In a tiller's gearbox one sliding piece on the input shaft selects low, high or reverse; 4,000 are needed a year, running in oil. Measured from its left end in low gear, it must mesh with a 52-tooth wheel at 19 to 29 mm, then, moved left in steps of 12 mm, with a 47-tooth wheel at -24 to -14 mm and a 56-tooth one at -49 to -38 mm, on centre distances of 70, 70 and 79 mm (module 2, 20 degrees, profile shift -0.3), with a clear neutral between neighbours. The shaft has a 20-tooth spline of module 1 and 25 degrees and carries 20 Nm, or 32 Nm in a jam, while a fork 6.5 mm thick with a 26.8 mm opening, centred 14.5 mm from the left end, moves the piece nearly at rest.

The centre distances settle the teeth: 70 mm with 52 teeth leaves 18, and with 47 leaves 23, and the same 23 suit 56 teeth at 79 mm. So two pinions, each 10 mm wide, make one piece 29 mm long, and each neutral clears the wheels by 2 mm. Both are cut with a shift of +0.3 to match the wheels.

The 18-tooth pinion carries 20.4 Nm / 0.018 m = 1.1 kN. I use 16MnCr5, case-hardened, because the tooth ends also take the knocks of shifting. Every end that slides into mesh is pointed: both ends of the large pinion, the right end of the small one.

Between them lies a groove 7 mm wide and 26 mm in diameter. Its 1 mm collars keep the fork off the teeth. Under the groove only 1.85 mm remains over the spline, which is enough for the fork's push. The rims stand too close for a hob, so the small one is cut on a gear shaper. The spline has 0.3 mm of play to slide freely.

The part in CadQuery (millimetres):

```python
"""Sliding gear."""

import math
import cadquery as cq

SIDES = (-1, 1)  # left, right


def polar(r, angle):
    return r * math.cos(math.radians(angle)), r * math.sin(math.radians(angle))


def tan(angle):
    return math.tan(math.radians(angle))


MODULE = 2
FACE = 10
SHIFT = 0.3
BACKLASH = 0.1
LOW = (18, 52)
HIGH = (23, 47)
POINT_IN, POINT_OVER, TIP_CHAMFER = 0.8, 0.5, 1.2  # the tooth ends that slide into mesh are pointed
SPLINE = 20
SLIDING_PLAY = 0.3
LOW_Y = 18
SLIDER_Y = -1
GROOVE_D = 26
GROOVE_W = 7


def rod(d, z0, z1):
    return cq.Workplane(origin=(0, 0, z0)).circle(d / 2).extrude(z1 - z0)


def turned(outline):
    """Revolves an outline of (radius, z) about z."""
    return cq.Workplane("XZ").polyline(outline).close().revolve(360, (0, 0, 0), (0, 1, 0))


def groove(d, z0, z1):
    return turned([(d / 2, z0), (d, z0), (d, z1), (d / 2, z1)])


def teeth(count, module=MODULE, shift=0, angle=20, play=0):
    """Involute outline. With play it is the hole that takes a spline."""
    r, involute = module * count / 2, lambda a: math.tan(a) - a
    base, tip, root = r * math.cos(math.radians(angle)), r + module * (1 + shift) + play / 2, r - module * (1.25 - shift)
    width = module * (math.pi / 2 + 2 * shift * tan(angle)) - BACKLASH + play
    middle = (base + tip) / 2

    def flank(radius, k, side):
        half = width / (2 * r) + involute(math.radians(angle)) - involute(math.acos(min(base / radius, 1)))
        return polar(radius, 360 * k / count + side * math.degrees(half))

    outline = cq.Workplane().moveTo(*flank(root, 0, -1))
    for k in range(count):
        outline = (
            outline.lineTo(*flank(base, k, -1))
            .threePointArc(flank(middle, k, -1), flank(tip, k, -1))
            .lineTo(*flank(tip, k, 1))
            .threePointArc(flank(middle, k, 1), flank(base, k, 1))
            .lineTo(*flank(root, k, 1))
            .lineTo(*flank(root, k + 1, -1))
        )
    return outline.close()


def tip_d(count):
    return MODULE * (count + 2 + 2 * SHIFT)


def pointing(count):
    """The cones that point a rim's teeth, one in each gap: the radius that they stand on, and their own."""
    r = tip_d(count) / 2 - POINT_IN
    return r, r * math.sin(math.pi / count) + POINT_OVER


def point_teeth(body, count, z, side):
    """Points the tooth ends in the face at z, which looks to that side."""
    (r, cone), tip = pointing(count), tip_d(count) / 2
    bevel = turned([(tip - TIP_CHAMFER, z), (tip + 1, z), (tip + 1, z - side * (TIP_CHAMFER + 1))])
    point = cq.Solid.makeCone(cone + 0.5, 0, cone + 0.5, cq.Vector(0, 0, z + side * 0.5), cq.Vector(0, 0, -side))
    points = cq.Workplane().polarArray(r, 180 / count, 360, count).eachpoint(lambda loc: point.moved(loc))
    return body.cut(bevel).cut(points)


SLIDER_L = LOW_Y + FACE - SLIDER_Y
FORK_GROOVE = (GROOVE_D, (SLIDER_L - GROOVE_W) / 2, (SLIDER_L + GROOVE_W) / 2)  # its plain flanks keep the fork off the teeth

slider = (
    rod(32, FACE, SLIDER_L - FACE)
    .union(teeth(HIGH[0], shift=SHIFT).extrude(FACE))
    .union(teeth(LOW[0], shift=SHIFT).extrude(FACE).translate((0, 0, SLIDER_L - FACE)))
    .cut(teeth(SPLINE, 1, angle=25, play=SLIDING_PLAY).extrude(SLIDER_L))
    .cut(rod(SPLINE - 2, 0, SLIDER_L))
)
for side in SIDES:
    slider = point_teeth(slider, HIGH[0], FACE if side > 0 else 0, side)
slider = point_teeth(slider, LOW[0], SLIDER_L, 1)

result = slider.cut(groove(*FORK_GROOVE))
```
